- Gives an ROV's flooded tail at least 450 g of lift in fresh water, down to 100 m.
- Datum: hull axis; x aft, y starboard, z up.
- Tail shell inside: radius 58.9 at x 215, 55.5 at x 240, 41 at x 290, 28.9 at x 315; its centre rises to 4 mm. Floor at x 324.8, with a screw head 8 across, 3.4 high at z 3.
- It enters from ahead, past lumps on both flanks that reach in to radius 55.5 between z -19.5 and 13.
- A 10 mm bar crosses the tail at x 307, z 5.
- Cable holders ahead end at x 218.1.
- Each side has two cable coils, x 219 to 235: 29 across at y 22, z 22; 22 across at y 25, z -19. Their cables run out to the shell between them. A 4 mm cable continues aft along the flank, y 44 to 34, z 9 to 5.
- 200 a year.

Lift needs volume, so the block fills the tail from x = 220 to its floor, 0.5 mm off the shell. After all cut-outs about 590 cm³ remain. Rigid PVC foam of 130 kg/m³ then lifts roughly 510 g and keeps its volume at 100 m.

It is press-moulded, parted at the front face. A core leaves two wells a side, 17 mm deep with 2.5 mm round each coil at the mouth, and a bay that lets the cables out to the shell. These have 3 degrees of draft because the mould's halves slide shut on each other there.

A slot in each flank takes the cable that runs aft. Shallow flutes at 54.8 mm radius let the block pass the lumps by 0.7 mm. Slot and flutes widen aft, so the block leaves its cavity.

A recess in the rear clears the screw head. The crosswise hole, 10.2 mm, is drilled afterwards, and the bar through it holds the block without glue.

The part in build123d (millimetres):

```python
"""Buoyancy block. The spar passes through it and holds it."""

import math
from collections import namedtuple
from build123d import *

HULL_R = 65
WALL = 3.2
DRAFT, SHUT_OFF = 0.7, 3  # degrees, on moulded walls and where a mould's halves slide shut on each other
BAND_TO = 140
TAIL_END = 328
TAIL_ROWS = [(BAND_TO, HULL_R, 0), (165, 64.6, 0), (190, 63.8, 0), (215, 62.1, 0), (240, 58.8, 0.5), (265, 53, 1.5), (290, 44.5, 3),
             (315, 32.5, 4), (335, 20.5, 4.5), (350, 10.5, 5), (358, 3.5, 5)]  # x, radius, rise of the middle
TAIL_FLOOR = TAIL_END - WALL
TAIL_FILLET = WALL / 2
TAIL_RISE = 3
SPAR = (307, 5)
SPAR_D = 10
SPAR_HALF = 62
GLAND_R = 36
FOAM_PLAY = 0.5
FOAM_FROM = 220
WELL_DEPTH, WELL_PLAY = 17, 2.5  # wells in the block's face take the tail leads' coils
WELL_BAY_Y, WELL_BAY = 24, (-13, 13.5)  # a bay leads from them to the shell: y of its end, z of its sides
FOAM_SLOT, FOAM_SLOT_Z, FOAM_SLOT_W = 31.5, 7, 10  # for the stern leads: y of its floor, its middle and width
FOAM_FLUTE_R, FOAM_FLUTE_Z = 54.8, (-21, 14.5)  # a flute in each flank lets the block pass the rear arms' root pads
UNDER = (Align.CENTER, Align.CENTER, Align.MAX)
FLIP = Rot(180, 0, 0)


def polar(radius, angle):
    return radius * math.cos(math.radians(angle)), radius * math.sin(math.radians(angle))


def lean(length):
    """How far a moulded wall leans over that length."""
    return length * math.tan(math.radians(DRAFT))


def seat(at, out):
    """Where a screw's head bears: its z points out of the hole."""
    return Location(Plane(at, z_dir=out))


def holes(places, d, depth):
    with Locations(*places):
        Cylinder(d / 2, depth, align=UNDER, mode=Mode.SUBTRACT)


def cored(places, d, depth):
    """Holes that a mould's pins leave: d at the mouth, narrower below."""
    with Locations(*places):
        Cone(d / 2 - lean(depth), d / 2, depth, align=UNDER, mode=Mode.SUBTRACT)


TAIL_SCREW = seat((TAIL_FLOOR, 0, TAIL_RISE), (-1, 0, 0))
BEND = 3.1  # bend radius, in cable diameters
POD_LEAD_D = 3
STERN_LEAD_D = 4
Coil = namedtuple("Coil", "gland way d")  # the angle of its gland; whether it winds up or down from there; the lead's diameter
STERN_COIL, POD_COIL = Coil(15, 1, STERN_LEAD_D), Coil(-15, -1, POD_LEAD_D)


def tail_rows(inset):
    """The tail's rows, or those that lie square in from its skin."""
    slopes = [0] + [(a[1] - b[1]) / (b[0] - a[0]) for a, b in zip(TAIL_ROWS, TAIL_ROWS[2:])] + [0]
    return [(x, max(r - inset * math.hypot(1, slope), 0.3), rise) for (x, r, rise), slope in zip(TAIL_ROWS, slopes)]


def tail_body(inset=0, keep=Keep.BOTTOM):
    """The round hull from the band to the fins; with an inset, the room inside it, rounded into its floor."""
    with BuildPart() as body:
        for x, radius, rise in tail_rows(inset):
            with BuildSketch(Plane((x, 0, rise), x_dir=(0, 0, -1), z_dir=(1, 0, 0))):
                Circle(radius)
        loft()
        split(bisect_by=Plane.YZ.offset(TAIL_END - inset), keep=keep)
        if inset:
            fillet(body.faces().sort_by(Axis.X)[-1].edges(), TAIL_FILLET + WALL - inset)
    return body.part


def coil_width(coil):
    """Across the lead's middle; it is wound at its least bend."""
    return 2 * BEND * coil.d + 0.4


def coil_centre(coil):
    """y and z of a starboard coil."""
    y, z = polar(GLAND_R, coil.gland)
    return y - coil_width(coil) / 2, z + coil.way * coil_width(coil) / 2


def block_wells():
    """What the mould's core leaves in the block's face: a well for each coil, and a bay from each pair of wells out to the shell."""
    low, high = WELL_BAY
    with BuildPart() as wells:
        with BuildSketch(Plane.YZ.offset(FOAM_FROM)) as mouth:
            for coil in (STERN_COIL, POD_COIL):
                with Locations(coil_centre(coil)):
                    Circle((coil_width(coil) + coil.d) / 2 + WELL_PLAY)
            with Locations((WELL_BAY_Y, low)):
                Rectangle(HULL_R - WELL_BAY_Y, high - low, align=(Align.MIN, Align.MIN))
            fillet([v for v in mouth.vertices() if min(abs(v.X - WELL_BAY_Y), abs(v.Y - low), abs(v.Y - high)) < 0.01], 2)
            mirror(about=Plane.YZ)
        extrude(amount=WELL_DEPTH, taper=SHUT_OFF)
    return wells.part


def block_moulding():
    low, high = FOAM_FLUTE_Z
    with BuildPart() as flank:  # slot and flute widen aft, so that the mould's cavity leaves them
        for x in (FOAM_FROM, TAIL_FLOOR):
            with BuildSketch(Plane.YZ.offset(x)):
                more = lean(x - FOAM_FROM)
                with Locations((0, (low + high) / 2)):
                    Rectangle(HULL_R, high - low + 2 * more, align=(Align.MIN, Align.CENTER))
                Circle(FOAM_FLUTE_R - more, mode=Mode.SUBTRACT)
                with Locations((FOAM_SLOT - more, FOAM_SLOT_Z)):
                    Rectangle(HULL_R / 2, FOAM_SLOT_W + 2 * more, align=(Align.MIN, Align.CENTER))
        loft(ruled=True)
    with BuildPart() as foam:
        add(tail_body(WALL + FOAM_PLAY))
        split(bisect_by=Plane.YZ.offset(FOAM_FROM))
        add([flank.part, mirror(flank.part, Plane.XZ, mode=Mode.PRIVATE)], mode=Mode.SUBTRACT)
        add(block_wells(), mode=Mode.SUBTRACT)
        cored([TAIL_SCREW * FLIP], 10, 4.5)
    return foam.part


def block_hole():
    return seat((SPAR[0], SPAR_HALF / 2 + 4, SPAR[1]), (0, 1, 0)), SPAR_D + 0.2


moulding = block_moulding()
bores = [block_hole()]
depth = SPAR_HALF + 10

with BuildPart() as piece:
    add(moulding)
    for place, d in bores:
        holes([place], d, depth)

result = piece.part
```
